Wire shelves in our fridge need stiffening along their front and rear edges. Please design the piece that is welded under each edge. With four shelves a fridge, that's 16,000 a year.

The edge is a 7 mm round steel wire, straight for 487, and held by the shelf's sides, 507 apart. Of a 590 N shelf load it receives about 77 N, through nineteen thin wires spread over its middle 432. In the rear edge the wire's two ends butt together at mid-length, with only one thin wire welded across them, so your part must bridge that joint.

The shelf slides out between two side rails. Their flanges lie just under the edge wire's level and leave 489 free between them. Bottles stand on the shelf below, so don't hang down more than 30 from the edge wire's centre. It all gets washed, and wiped with 70% ethanol, after the complete shelf has been coated.

In the front edge, which has no joint, strength alone doesn't call for this part: 38.5 N x (253 - 108) mm / 33.7 mm³ puts 166 MPa in the bare edge, against 355 for S355. Sag does. A 7 mm wire with that load over 507 would drop about 6 in the middle.

So I run a second 7 mm wire below the first. It lies against the edge at both ends and in the middle, and between these points it drops by 15. There the two wires' centres are 22 apart, and they work as the top and bottom of a shallow truss. The lowest point is 25.5 below the edge wire's centre.

The middle contact is about 8 long and sits right across the joint in the rear edge, so its weld ties both ends together. The front edge gets the same piece.

It is 482 long, which leaves 3.5 to the rail at each end. All its bends lie in one plane with one radius, 9 at the wire's middle, so a wire bender makes it with a single tool.

The part in CadQuery (millimetres):

```python
"""Shelf truss. z = 0 is its wire's middle line at the ends, 7 below the edge wire's centre."""

from math import tan
import cadquery as cq

ROD_D = 7
TRUSS_DROP = 15
BEND_R = 9

TRUSS_HALF = [(241, 0), (227, 0), (212, -TRUSS_DROP), (22, -TRUSS_DROP), (8, 0)]

points = [cq.Vector(-x, z) for x, z in TRUSS_HALF] + [cq.Vector(x, z) for x, z in TRUSS_HALF[::-1]]

# the rod's middle line, with a bend at each corner
path = cq.Workplane("XZ").moveTo(points[0].x, points[0].y)
for before, corner, after in zip(points, points[1:], points[2:]):
    come, go = (corner - before).normalized(), (after - corner).normalized()
    cut = BEND_R * tan(come.getAngle(go) / 2)
    start, end = corner - come * cut, corner + go * cut
    path = path.lineTo(start.x, start.y).tangentArcPoint((end.x, end.y), relative=False)
path = path.lineTo(points[-1].x, points[-1].y)

result = cq.Workplane("YZ", origin=(points[0].x, 0, points[0].y)).circle(ROD_D / 2).sweep(path)
```
